At each corner of a vacuum valve's carriage, one small part must carry an edge roller and keep the gate's rubber seal from rubbing on the body. The datum is the carriage's front face.
- Carriage: 5 mm thick here, with a 3 mm hole, 36.5 mm from the valve's centreline.
- Roller: 8 mm outside, 3.5 mm bore, 3.7 mm wide, turning in front of that face.
- Steel front wall of the body: 7 mm in front of the face.
- In travel the rubber seal clears this wall by 1.05 mm. If the carriage tips or sags, this part must touch first.
- Along the travel, from the middle of the carriage's four wheels: the wheels run on the rear wall at 11 mm each way, this part sits at 22 mm toward the actuator and 34.5 mm the other way, and the seal in travel reaches 28.8 mm and 38.7 mm.
- The strip that the seal later closes on reaches 35.5 mm from the centreline and must not be scratched.
- Side walls of the body: 41 mm from the centreline, so the carriage can shift 0.5 mm either way.
- Side load on the roller: up to about 113 N.
- No lubricant: 10⁻¹¹ mbar, 200 °C.
- Four per valve, 1,600 a year.

Axle and rubbing stop sit in the same spot, so I make them one turned piece. Phosphor bronze can slide on steel without oil, and a sputtered dry film helps it.

The shank is 3.03 mm and presses into the carriage up to a shoulder. Next comes a 3.45 mm journal, 3.9 mm long, which gives the roller 0.2 mm of end play. A 6 mm head keeps the roller on. The side load acts 1.95 mm from the carriage, so the shank sees 113 x 1.95 / 2.65 mm³ = 83 MPa.

The button stands 6.3 mm out, 0.7 mm short of the wall. When the carriage sags square and it touches, the seal still has 0.35 mm. When the carriage tips over its wheels toward the actuator, the seal moves 0.7 x (28.8 + 11) / (22 + 11) = 0.84 mm and still has 0.2 mm, so the button touches first there too.

The head tapers to a tip of 0.4 mm. With the carriage centred, 36.5 mm from the centreline, that tip reaches in to 36.3 mm and passes 0.8 mm outside the sealing strip. A flat 6 mm end would reach in to 33.5 mm and rub on it.

But the carriage can shift 0.5 mm sideways, and then a 1 mm tip would reach in to 35.5 mm, the very edge of the strip, with nothing to spare. The 0.4 mm tip reaches in to 35.8 mm, which keeps it 0.3 mm outside even then.

The model, in FreeCAD:

```python
"""Guide button. The axle of an edge roller; its tip keeps the gate's ring off the front wall, and passes outside the seal's track, even with the carriage hard to one side."""

import FreeCAD as App
import Part
from FreeCAD import Vector

BODY_T = 28
WALL = 3
ROOM_T = BODY_T - 2 * WALL
RUN = 0.05
END_PLAY = 0.2
GUIDE_PLAY = 0.7
TIGHT = 0.03
GATE_T = 5
GATE_FACE = -ROOM_T / 2
GATE_BACK = GATE_FACE + GATE_T
LIFT = 2
EAR_BACK = 1
GUIDE_D = 6
GUIDE_TIP = (0.4, 1.5)
GUIDE_JOURNAL = 3.5
GUIDE_SHANK = 3
EDGE_W = 3.7
CARRIAGE_FRONT = GATE_BACK + LIFT
GUIDE_H = ROOM_T / 2 + CARRIAGE_FRONT - GUIDE_PLAY

head = -EDGE_W - END_PLAY
shoulder = GUIDE_TIP[1] - GUIDE_H
shank_h = EAR_BACK - CARRIAGE_FRONT

tip = Part.makeCone(GUIDE_TIP[0] / 2, GUIDE_D / 2, GUIDE_TIP[1], Vector(0, 0, -GUIDE_H))
rim = Part.makeCylinder(GUIDE_D / 2, head - shoulder, Vector(0, 0, shoulder))
journal = Part.makeCylinder((GUIDE_JOURNAL - RUN) / 2, -head, Vector(0, 0, head))
shank = Part.makeCylinder((GUIDE_SHANK + TIGHT) / 2, shank_h)
button = tip.multiFuse([rim, journal, shank]).removeSplitter()

top_edges = [e for e in button.Edges if abs(e.BoundBox.ZMin - shank_h) < 0.01]
button = button.makeChamfer(0.3, top_edges)

result = button
Part.show(result)
```
